A steered station of our 5 t truck has two wheels, one each side of a welded leg. Design the fixed axle that carries both; 40 a year.

From the leg's middle: the leg is 40 thick and has a 60 bore. Each wheel's centre is 70 out. It runs on two 30210 taper roller bearings, bore 50. Their inner rings, with a spacer between them, fill the space from 35 to 90 out and must slide on. A self-locking M45 × 1.5 shaft nut, 10 wide, clamps them. A seal for a 60 shaft runs at 26 to 34. The wheel's cap leaves room out to 115.

With the mast run out and loaded, each wheel carries up to 30 kN, more for a moment at floor joints. The axle must not turn or creep in the leg.

The section steps down outward: 60 in the leg and under the seals, 50 for the bearings, M45 at the ends. The highest bending is at the step to 50: 30 kN × 35 mm = 1,050 N m, or 86 MPa. At the leg's face it is 71 MPa. Quenched and tempered 42CrMo4 leaves ample room for knocks, and it gives the seal lips a harder track than plain S355. A sharp inside corner at either step to 50 could start a crack just where the bending is highest, so both corners have a radius of 1, which the bearing rings' own 1.5 corners clear.

The middle is 60.04 for a press fit, and a 68 collar, 4 thick, stops it against one side of the leg. If the seal track on the other side were 60.04 too, it would be forced through the whole bore and scored before a seal runs on it. So from 24 out to the shoulders, both tracks are turned down to 59.95, which slips through the bore and still suits a seal for a 60 shaft. A taper 2 long then leads the press fit into the bore. The bearing seats are 49.98, so the inner rings slide on and the nut clamps them against the shoulders at 35. A relief at the end of each seat lets the thread finish cleanly, and the nut bears on the ring, not on the axle.

All of it is round, so it is turned from bar, one end at a time. It is 208 long and ends 11 inside the caps' room.

CAD program (FreeCAD, mm):

```python
"""Load axle."""

import FreeCAD as App
import Part
from FreeCAD import Vector

LEG_T = 40
TAPER_IN = 35


def turned(profile):
    """Revolves (radius, height) points about the Z axis."""
    points = [Vector(r, 0, z) for r, z in profile]
    face = Part.Face(Part.makePolygon(points + points[:1]))
    return face.revolve(Vector(0, 0, 0), Vector(0, 0, 1), 360)


CONE_SEAT = 24.99
SEAL_TRACK = 29.975  # slips through the leg's bore; only the middle is pressed
LOAD_AXLE = [(0, -104), (21.5, -104), (22.5, -103), (22.5, -92), (21.3, -92), (21.3, -89), (24.5, -89), (CONE_SEAT, -88.5), (CONE_SEAT, -TAPER_IN), (29.2, -TAPER_IN), (SEAL_TRACK, -33.5), (SEAL_TRACK, -24), (30.02, -22),
             (30.02, LEG_T / 2), (34, LEG_T / 2), (34, 24), (SEAL_TRACK, 24), (SEAL_TRACK, 33.5), (29.2, TAPER_IN), (CONE_SEAT, TAPER_IN), (CONE_SEAT, 88.5), (24.5, 89), (21.3, 89), (21.3, 92),
             (22.5, 92), (22.5, 103), (21.5, 104), (0, 104)]

part = turned(LOAD_AXLE)

# corner radius where the cone seats meet the shoulders
corners = [e for e in part.Edges
           if isinstance(e.Curve, Part.Circle)
           and abs(e.Curve.Radius - CONE_SEAT) < 1e-4
           and abs(abs(e.Curve.Center.z) - TAPER_IN) < 1e-4]
part = part.makeFillet(1, corners)

result = part
Part.show(result)
```
